- Keeps chips and coolant out of the recess over a mounting screw in a machine-table plate, so that the hex stays clean.
- Recess: 17.5 mm bore, 17.2 deep from the plate's top face, with a 20 degree lead-in over the first 1.2 mm.
- The M10 screw head fills the bottom 10 mm, and the part rests on it.
- Seal to use: nitrile O-ring, 15 mm bore, 1.5 mm cord.
- Nothing may stand above the top face, since fixtures seat there.
- Pushed in by hand; drawn out from above with an ordinary M3 screw when the plate is moved. No other load.
- Four to a plate, 6,000 a year.

With no load but the O-ring's grip, 6061 aluminium is enough. It is turned, grooved, tapped and parted from bar, then anodised against coolant; red makes the caps easy to find.

The recess leaves 7.2 mm above the screw head. A height of 7 puts the top 0.2 mm below the plate's face. The diameter of 17.3 leaves 0.1 mm all round.

The groove is 15.1 in diameter and 2 wide, centred 4 mm up. The gap to the bore is (17.5 - 15.1) / 2 = 1.2 mm, which squeezes the 1.5 mm cord by a fifth. That both seals and holds the cap, and the ring sits below the lead-in.

The M3 pulling hole is blind, as a through hole would let coolant past the seal. Its drill point stops 1.2 mm short of the underside.

CAD program (build123d, mm):

```python
"""Cap."""

from math import radians, tan
from build123d import *

BREAK = 0.3  # broken edges
HEAD_D = 17.5
DRILL_POINT = 140
CAP_D, CAP_HOLE = HEAD_D - 0.2, 3  # M3, to draw the cap
CAP_H, CAP_THREAD, CAP_DEPTH, M3_CORE = 7, 4.5, 5.3, 2.5  # the hole is blind, so that the cap seals
GLAND_D, GLAND_W, GLAND_Z = 15.1, 2, 4  # squeezes the O-ring by a fifth
ON_END = (Align.CENTER, Align.CENTER, Align.MIN)


def point_length(d):
    return d / 2 / tan(radians(DRILL_POINT / 2))


def drilled(d, depth):
    """A blind hole with its drill point, downward from the origin."""
    with BuildPart() as hole:
        with BuildSketch(Plane.XZ):
            Polygon((0, 0), (0, -depth - point_length(d)), (d / 2, -depth), (d / 2, 0), align=None)
        revolve()
    return hole.part


core_hole = drilled(M3_CORE, CAP_DEPTH)
with BuildPart() as cap:
    Cylinder(CAP_D / 2, CAP_H, align=ON_END)
    chamfer(cap.edges().filter_by(GeomType.CIRCLE).sort_by(Axis.Z)[-1], BREAK)
    with BuildSketch(Plane.XY.offset(GLAND_Z - GLAND_W / 2)):
        Circle(CAP_D / 2)
        Circle(GLAND_D / 2, mode=Mode.SUBTRACT)
    extrude(amount=GLAND_W, mode=Mode.SUBTRACT)
    with Locations((0, 0, CAP_H)):
        Hole(CAP_HOLE / 2, CAP_THREAD)
        add(core_hole, mode=Mode.SUBTRACT)

result = cap.part
```
